Each robot arm has two round service hatches, through which its cable clamps are reached, and one cover must fit both. That makes 6,000 covers a year.

From the hatch centre, with the seat at z = 0: the opening is Ø174, the machined seat Ø208, and six M5 threads lie evenly on Ø192. A flat rubber gasket goes between, cut from 1.2 mm sheet and squeezed to 1 mm. The screws are cap heads, 8.5 mm across.

Cables move a little as the joint turns. Keep at least 10 mm free above the seat within Ø120.

The cover carries no working load, but it is exposed to knocks, wood dust and splashes, and fitters take it off to reach the harness.

At 6,000 a year a die-cast cover pays: A380 fills a thin wall, and the six 5.5 mm holes come out of the die ready to use. Only paint follows. Turning the same dish from plate would waste most of the metal.

The rim is 3.5 mm thick and nearly fills the Ø208 seat, so it spreads the screws' force along the gasket. The dome starts at Ø178. A screw head's inner edge is at radius 96 − 4.25 = 91.75 mm, which leaves 2.75 mm beside the dome's 89 mm.

The wall is 2.5 mm in the middle of the crown and grows to 3 mm at the sides. The dome is 20 mm high outside and 17.5 mm inside, with a gentle crown that stiffens it against knocks. At Ø120 there is still about 15 mm of room above the seat for the cables. The rounded shoulder and sloping sides help the metal flow and release the casting.

The part in build123d (millimetres):

```python
"""Arm cover. Its underside is at z = 0 here; fitted, it lies on the gasket, 1 mm above the hatch's seat."""

from math import radians, tan
from build123d import *

Z = Vector(0, 0, 1)
DRAFT = 1.5
CLEAR = {3: 3.4, 4: 4.5, 5: 5.5, 6: 6.6, 8: 9, 10: 11, 12: 13.5, 16: 18}
HATCH = 174
HATCH_COVER = 206
HATCH_CIRCLE = 192
HATCH_RIM = 3.5
HATCH_DOME = 20
HATCH_WALL = 2.5


def spot(frame, *point):
    """A point of a frame, seen from outside it."""
    return (frame * Pos(Vector(*point))).position


def way(frame, direction=Z):
    return spot(frame, direction) - frame.position


def polygon(points):
    return Face(Wire.make_polygon([Vector(*p) for p in points]))


def chamfered(profile):
    """A turned profile's points (radius, z); a third number breaks that corner."""
    points = []
    for before, (r, z, *edge), after in zip([profile[-1], *profile], profile, [*profile[1:], profile[0]]):
        here = Vector(r, z)
        points += [tuple(here + (Vector(*other[:2]) - here).normalized() * edge[0])[:2] for other in (before, after)] if edge else [(r, z)]
    return points


def half_section(profile):
    return Plane.XZ * polygon(chamfered(profile))


def turned(profile, frame=Location()):
    with BuildPart() as body:
        revolve(frame * half_section(profile), Axis(frame.position, way(frame)))
    return body.part


def post(r, root, top, frame=Location(), draft=DRAFT):
    """A round boss of radius r at its top, with draft."""
    return turned([(0, root), (r + abs(top - root) * tan(radians(draft)), root), (r, top), (0, top)], frame)


def hatch_dome(wall=0):
    r = HATCH / 2 + 2 - wall
    with BuildPart() as dome:
        with BuildSketch(Plane.XZ) as section:
            with BuildLine():
                Polyline((12, HATCH_DOME - wall), (0, HATCH_DOME - wall), (0, -wall), (r, -wall), (r - 3, HATCH_DOME - 7 - wall))
                TangentArc((12, HATCH_DOME - wall), (r - 3, HATCH_DOME - 7 - wall), tangent=(1, 0))
            make_face()
            fillet(section.vertices().sort_by(Axis.X)[-2], 7 - wall)
        revolve(axis=Axis.Z)
    return dome.part


def arm_cover_body():
    with BuildPart() as cover:
        add(hatch_dome())
        add(post(HATCH_COVER / 2 - 0.2, 0, HATCH_RIM, draft=3))
        with PolarLocations(HATCH_CIRCLE / 2, 6):
            Hole(CLEAR[5] / 2)
    return cover.part


with BuildPart() as cover:
    add(arm_cover_body())
    add(hatch_dome(HATCH_WALL), mode=Mode.SUBTRACT)

result = cover.part
```
